- Job: carry the left end of a ladder's lowest rung on the stile, part-way up a plain tube.
- Datum: the stile's axis, and a level plane 0.7 mm above the tread. The stile leans 15° to the rear.
- Tube: aluminium, a rounded triangle 72 mm wide and 94 mm deep, apex outward. Corners of 9 mm radius are centred 16 mm inward and 38 mm fore and aft.
- Its inner side is flat over the middle 34 mm, 36 mm from the axis. It has two 5 mm holes 14 mm fore and aft, 22 mm below the datum, where the wall is 3.7 mm thick. Another tube slides just behind: nothing may pass through.
- Rung: starts 48 mm inward. Its hollow runs from 2.7 to 30.3 mm below the datum and is 45.5 mm across, square to its front and rear walls, which lean with the stile. A 4.5 mm hole in its rear wall is 34 mm from its end, 14 mm below the datum.
- Both profiles scatter by tenths.
- Load: 1,500 N close to the stile.
- 10,000 a year, outdoors.

Half-way up a tube there is no edge to rest on, and friction alone is no safe way to carry a climber. So the bracket holds in two ways.

A collar 3.75 mm thick surrounds the tube. It is slit 2 mm wide at the rear corner and drawn tight by a screw, which takes up the tube's scatter. Before it is tightened, two 6 × 25 mm screws enter from the rung's side, so that their points find the tube's holes.

The tube's wall is too thin for a good thread, so each screw forms about 12 mm of thread in three bracket walls, about 4.5 mm each. Its plain 4.5 mm point stands 3 mm deep in the tube's hole, short of the inner tube. At an estimated 890 N on the worse point, bearing is 890 / (4.5 × 2.7) = 73 MPa.

A 62 mm plug fills the rung, with small ribs that crush to fit. Ribs that only reach the rung's nominal walls leave 0.05 mm of play, and a rung some tenths larger sits loose. So these stand 0.35 mm past the walls: a nominal rung crushes them by 0.3 mm, and one 0.2 mm larger still by 0.1 mm. Their ends are bevelled to let the rung on. It needs a press, whose force is still to be tried on the first mouldings. All this is one moulding in PA6-GF30, cored from below, with four slides. Openings in the plug's end let the driver in.

The model, in FreeCAD:

```python
"""Left bracket 1."""

import FreeCAD as App
import Part
from FreeCAD import Vector
from math import atan2, cos, degrees, dist, hypot, radians, sin, sqrt, tan

TILT = 15  # the stiles' lean from upright; the treads are level
COS, TAN = cos(radians(TILT)), tan(radians(TILT))
STACK = 33.5
ENDS = -1, 1
DRAFT = 0.6
PLAY = 0.25
FIT = 0.05
TUBE_W, APEX_R, APEX_ANGLE = 70, 20, 25
TUBE_D, BULGE, CORNER_R = 92, 11, 8
BASE_SKIN, CREASE_R, CREASE_DEPTH, CREASE_AT = 1, 3, 0.5, 0.7  # the base tubes are creased near the apex
LAND = 34  # a base tube's inner side is flat and thick over this width, for the lowest rung's screws
RUNG_H = 31
TREAD = 50
RUNG_WALL = 1.4
TREAD_WALL = 2
SCREW_D, SCREW_HOLE, PILOT, SCREW_X, SCREW_Z = 4.2, 4.5, 3.3, 34, -8
COLLAR, NECK, EDGE, PANEL_H, PANEL_DEPTH, EAR_R, EAR_H = 3.75, 13, 0.3, 15, 0.7, 5, 5
PANELS = ((0.02, 0.55), (0.63, 0.76))  # from the front corner to the apex
LIP, PLUG_L, PLUG_WALL, RIB, CHANNEL, CRUSH_RIB = 3, 62, 3, 2.5, (-7, 10.8), 1.5
CRUSH = 0.35  # the crush ribs stand this far past the rung's nominal walls
SLIT, SLIT_X, LUG_R, LUG_RISE, LUG_DRAFT, LUG_T, BOSS_L = 2, 3, 4.2, 1.5, 8, 6, 11.5  # each collar is slit at its rear corner and screwed tight
STILE_SCREW_L = 25
STILE_PILOT = 5.1
STILE_SCREW_Y = 14
STILE_SCREW_Z = -22
STILE_SPOT = 11
STILE_WALL = 4.5
SPINE = (-4.5, 4.5)
DOG_DEPTH = 3
STILE_SEAT = DOG_DEPTH - TUBE_W / 2 - BASE_SKIN - STILE_SCREW_L
BRACKET_H = STACK * COS
REVEAL = (BRACKET_H - RUNG_H) / 2
RUNG_Y = TREAD / 2 * COS  # a rung's faces from the stile's axis
UNDERSIDE = -REVEAL - RUNG_H
CEILING, FLOOR = -REVEAL - TREAD_WALL, UNDERSIDE + RUNG_WALL
PIN_Z = -13
SEAT_D = 9
LEVEL = App.Placement(Vector(0, 0, 0), App.Rotation(Vector(1, 0, 0), TILT))  # the plane of the treads, as the stile sees it
REACH = 60  # more than a slanted bracket hangs below its top

NECK_X = -TUBE_W / 2 - NECK  # the face that the rung butts against, from the stile's axis
CORNER = (BULGE + CORNER_R - TUBE_W / 2, TUBE_D / 2 - CORNER_R)  # centre of the tube's rear corner
CLAMP_Y = CORNER[1] + CORNER_R + BASE_SKIN + COLLAR + LUG_RISE
CLAMP = Vector(CORNER[0] + SLIT_X, CLAMP_Y, CLAMP_Y * TAN - STACK / 2)  # in the middle of the collar's slit, on its screw's axis

# the flanks are arcs that leave the apex at a tangent and end at the corners
TIP = TUBE_W / 2 - CORNER_R
APEX_COS, APEX_SIN = cos(radians(APEX_ANGLE)), sin(radians(APEX_ANGLE))
APEX_END = (TIP - (APEX_R - CORNER_R) * (1 - APEX_COS), (APEX_R - CORNER_R) * APEX_SIN)
FLANK_R = -dist(APEX_END, CORNER) ** 2 / (
    2 * ((CORNER[0] - APEX_END[0]) * APEX_COS + (CORNER[1] - APEX_END[1]) * APEX_SIN)
)
FLANK = (APEX_END[0] - FLANK_R * APEX_COS, APEX_END[1] - FLANK_R * APEX_SIN)


def halfway(centre, start, end):
    """The middle of an arc."""
    x, y = (start[0] + end[0]) / 2 - centre[0], (start[1] + end[1]) / 2 - centre[1]
    k = dist(centre, start) / hypot(x, y)
    return centre[0] + k * x, centre[1] + k * y


def rect(x0, x1, y0, y1):
    return [(x0, y0), (x1, y0), (x1, y1), (x0, y1)]


def foot(x, y):
    """A point at the lower end of a bar."""
    return Vector(x, y, -REACH)


def face(*curves):
    """A flat face inside a closed chain of curves."""
    return Part.Face(Part.Wire([curve.toShape() for curve in curves]))


def block(x0, x1, y0, y1):
    """A bar along the stile, longer than the bracket is high."""
    return Part.makeBox(x1 - x0, y1 - y0, 2 * REACH, foot(x0, y0))


def rod(at, way, d, length):
    """A drill's path, from just outside the face."""
    return Part.makeCylinder(d / 2, length + 0.5, at - way * 0.5, way)


def slab(low, high):
    """All the room between two level planes."""
    room = Part.makeBox(6 * REACH, 6 * REACH, high - low, Vector(-3 * REACH, -3 * REACH, low))
    room.Placement = LEVEL
    return room


def between(solid, low, high):
    """The part of a solid between two level planes."""
    return solid.common(slab(low, high))


def slanted(outline, low, high, way=1, at=PIN_Z):
    """An outline, drawn counterclockwise, along the stile between two level planes; its draft narrows it upward (way=1) or downward (way=-1), true to size at `at`."""
    solid = slab(low, high)
    size = 12 * REACH
    lean = App.Rotation(Vector(1, 0, 0), -way * DRAFT)
    for (x0, y0), (x1, y1) in zip(outline, outline[1:] + outline[:1]):
        outside = Part.makeBox(size, size, size, Vector(-size / 2, -size, -size / 2))
        turn = App.Rotation(Vector(0, 0, 1), degrees(atan2(y1 - y0, x1 - x0)))
        outside.Placement = App.Placement(Vector(x0, y0, at), turn.multiply(lean))
        solid = solid.cut(outside)
    return solid


def section(grow=0, flat=False):
    """A bar with the tube's outline, grown all round."""
    (ax, ay), (cx, cy) = APEX_END, CORNER
    mx, my = halfway(FLANK, APEX_END, CORNER)
    outline = [
        Part.Arc(foot(ax, -ay), foot(TIP, 0), foot(ax, ay)),
        Part.Arc(foot(ax, ay), foot(mx, my), foot(cx, cy)),
    ]
    if flat:
        points = [foot(cx, cy), foot(-TIP, LAND / 2), foot(-TIP, -LAND / 2), foot(cx, -cy)]
        outline += [Part.LineSegment(p, q) for p, q in zip(points, points[1:])]
    else:
        outline.append(Part.Arc(foot(cx, cy), foot(-TIP, 0), foot(cx, -cy)))
    outline.append(Part.Arc(foot(cx, -cy), foot(mx, -my), foot(ax, -ay)))
    return face(*outline).makeOffset2D(CORNER_R + grow).extrude(Vector(0, 0, 2 * REACH))


def creased(grow):
    x = CREASE_AT * TUBE_W / 2 + grow
    r = FLANK_R + CORNER_R + grow + CREASE_R - CREASE_DEPTH
    y = FLANK[1] + sqrt(r**2 - (x - FLANK[0]) ** 2)
    bar = section(grow)
    for end in ENDS:
        bar = bar.cut(Part.makeCylinder(CREASE_R, 2 * REACH, foot(x, end * y)))
    return bar


def flared_neck():
    """The neck that flares into the collar."""
    x0, y0 = NECK_X, RUNG_Y + 2 * PLAY
    x1, y1 = CORNER[0], CORNER[1] + CORNER_R + COLLAR - PLAY
    r = ((x1 - x0) ** 2 + (y1 - y0) ** 2) / (2 * (y1 - y0))
    mx, my = halfway((x0, y0 + r), (x0, y0), (x1, y1))
    return face(
        Part.Arc(foot(x0, y0), foot(mx, my), foot(x1, y1)),
        Part.LineSegment(foot(x1, y1), foot(x1, -y1)),
        Part.Arc(foot(x1, -y1), foot(mx, -my), foot(x0, -y0)),
        Part.LineSegment(foot(x0, -y0), foot(x0, y0)),
    ).extrude(Vector(0, 0, 2 * REACH))


def neck_hollow():
    (x1, y), x0, y0 = CORNER, NECK_X + PLUG_WALL, RUNG_Y - RIB
    y1 = y0 + (y + CORNER_R - y0) / 3
    return [(x0, -y0), (x1, -y1), (x1, y1), (x0, y0)]


def boss_pocket():
    """Cores the screw's boss from above."""
    x = NECK_X - SCREW_X
    outline = rect(x + RIB - SCREW_D, x - RIB + SCREW_D, CHANNEL[1] + RIB, RUNG_Y - RUNG_WALL - RIB)
    return slanted(outline, SCREW_Z + 1, 0, way=-1, at=SCREW_Z)


def stile_holes():
    """Pilots for the stile screws, with a spot face and a way in for each head."""
    holes = []
    for end in ENDS:
        at = Vector(STILE_SEAT, end * STILE_SCREW_Y, STILE_SCREW_Z / COS + end * STILE_SCREW_Y * TAN)
        holes.append(rod(at, Vector(1, 0, 0), STILE_PILOT, STILE_SCREW_L))
        holes.append(Part.makeCylinder(STILE_SPOT / 2, PLUG_L, at, Vector(-1, 0, 0)))
    return holes


def clamp_hole():
    """Pilot, clearance hole, and room for the screw's head beside the collar."""
    seat = CLAMP + Vector(SLIT / 2 + LUG_T, 0, 0)
    return [
        rod(CLAMP, Vector(-1, 0, 0), PILOT, SLIT + BOSS_L),
        rod(CLAMP, Vector(1, 0, 0), SCREW_HOLE, 2 * LUG_T),
        Part.makeCylinder(SEAT_D / 2, LUG_T, seat, Vector(1, 0, 0)),
    ]


def clamp_lug():
    """The lug for the clamp screw."""
    s, c = sin(radians(LUG_DRAFT)), cos(radians(LUG_DRAFT))
    nose = (LUG_R * s, LUG_R * c)
    root = (nose[0] - 4 * LUG_R * c, nose[1] + 4 * LUG_R * s)
    origin = CLAMP + Vector(SLIT / 2 + LUG_T, 0, 0)
    root_low, root_high = origin + Vector(0, root[0], -root[1]), origin + Vector(0, root[0], root[1])
    nose_low, nose_high = origin + Vector(0, nose[0], -nose[1]), origin + Vector(0, nose[0], nose[1])
    return face(
        Part.LineSegment(root_low, nose_low),
        Part.Arc(nose_low, origin + Vector(0, LUG_R, 0), nose_high),
        Part.LineSegment(nose_high, root_high),
        Part.LineSegment(root_high, root_low),
    ).extrude(Vector(-LUG_T - SLIT - BOSS_L, 0, 0))


def plug():
    """Lies against the rung's tread and rear wall; ribs that crush take up the extrusion's scatter on the other two sides."""
    x, y, sunk = NECK_X, RUNG_Y - RUNG_WALL - FIT, CRUSH_RIB / 2 - FIT - CRUSH
    body = between(block(x - PLUG_L, x, PLAY - y, y), FLOOR + FIT + PLAY, CEILING - FIT)
    body = body.makeChamfer(2 * EDGE, [e for e in body.Edges if e.CenterOfMass.x < x - FIT])
    ribs = [(sunk - y, z) for z in (CEILING - RIB, FLOOR + RIB)]
    ribs += [(way * (y - RIB / 2), FLOOR + CRUSH_RIB / 2 - CRUSH) for way in ENDS] if RIB == CRUSH_RIB else [
        (way * (y - CRUSH_RIB / 2), FLOOR + CRUSH_RIB / 2 - CRUSH) for way in ENDS
    ] if False else [(way * (y - RIB / 2), FLOOR + CRUSH_RIB / 2 - CRUSH) for way in ENDS]
    for v, z in ribs:
        at = Vector(x - PLUG_L + PLUG_WALL, v, z / COS + v * TAN)
        rib = Part.makeCylinder(CRUSH_RIB / 2, PLUG_L - PLUG_WALL, at, Vector(1, 0, 0))
        tip = min(rib.Edges, key=lambda e: e.CenterOfMass.x)
        body = body.fuse(rib.makeChamfer(2 * PLAY, [tip]))  # lets the rung on
    return body


def make_bracket():
    """Drawn for the right stile."""
    x, cx, apex, y = NECK_X, CORNER[0], TUBE_W / 2, RUNG_Y - RUNG_WALL - FIT
    end, roof = x - PLUG_L, CEILING - FIT - RIB
    pockets = (RIB - y, SPINE[0] - RIB), (SPINE[1] + RIB, y - RIB)
    bays = (end + PLUG_WALL, STILE_SEAT - PLAY), (STILE_SEAT + STILE_WALL, x + PLUG_WALL - STILE_WALL)

    # collar, the neck that flares into it, and the lug for the clamp screw
    collar = between(flared_neck().fuse(creased(BASE_SKIN + COLLAR)), -BRACKET_H, 0).removeSplitter()
    rims = [
        e
        for e in collar.Edges
        if abs(e.tangentAt((e.FirstParameter + e.LastParameter) / 2).z) < 0.5 and e.CenterOfMass.x > x + FIT
    ]
    collar = collar.makeChamfer(EDGE, rims)
    up = LEVEL.Rotation.multVec(Vector(0, 0, 1))
    ear = Part.makeCone(EAR_R, EAR_R / 2, EAR_H, Vector(-apex - EAR_R / 2, 0, 0), up)
    body = collar.fuse(plug()).fuse(clamp_lug()).fuse(ear).removeSplitter()

    # sunk panels on the front flank
    cuts = []
    for a, b in PANELS:
        panel = block(cx + a * (apex - cx), cx + b * (apex - cx), -REACH, 0)
        panel = panel.cut(section(BASE_SKIN + COLLAR - PANEL_DEPTH))
        cuts.append(between(panel, -(BRACKET_H + PANEL_H) / 2, (PANEL_H - BRACKET_H) / 2))

    # cored from below: the tube's seat, the neck, the spine and a pocket on each side of it
    cuts.append(section(BASE_SKIN + FIT, flat=True))
    cuts.append(slanted(neck_hollow(), -2 * BRACKET_H, -LIP).cut(section(BASE_SKIN + STILE_WALL, flat=True)))
    cores = [(end + PLUG_WALL, x, *SPINE)] + [(*bay, *span) for bay in bays for span in pockets]
    cuts += [slanted(rect(*core), -2 * BRACKET_H, roof) for core in cores]

    # ways for the stile screws and their key, which pass under the boss
    for span in pockets:
        way = rect(end - 1, end + PLUG_WALL + 1, *span)
        cuts.append(slanted(way, -2 * BRACKET_H, STILE_SCREW_Z + STILE_SPOT / 2 + RIB))
    for tool in cuts:
        body = body.cut(tool)

    # boss for the rung screw
    left, middle, right = x - SCREW_X - SCREW_D, x - SCREW_X, x - SCREW_X + SCREW_D
    front, low, high = CHANNEL[1] + 1, SCREW_Z, SCREW_Z + 2 * SCREW_D
    boss = face(
        Part.Arc(Vector(left, front, low), Vector(middle, front, low - SCREW_D), Vector(right, front, low)),
        Part.LineSegment(Vector(right, front, low), Vector(right, front, high)),
        Part.Arc(Vector(right, front, high), Vector(middle, front, high + SCREW_D), Vector(left, front, high)),
        Part.LineSegment(Vector(left, front, high), Vector(left, front, low)),
    ).extrude(Vector(0, y - CHANNEL[1] - 2, 0))
    body = body.fuse(between(boss, FLOOR, roof + 1)).removeSplitter()

    # the slit and the screws' holes
    cuts = [
        block(CLAMP.x - SLIT / 2, CLAMP.x + SLIT / 2, 0, 2 * REACH),
        *clamp_hole(),
        rod(Vector(x - SCREW_X, y, SCREW_Z), Vector(0, -1, 0), PILOT, y - CHANNEL[1] + 1),
        boss_pocket(),
        *stile_holes(),
    ]
    for tool in cuts:
        body = body.cut(tool)
    return body.removeSplitter()


# the left bracket is the right one's mirror image
result = make_bracket().mirror(Vector(0, 0, 0), Vector(1, 0, 0))
Part.show(result)
```
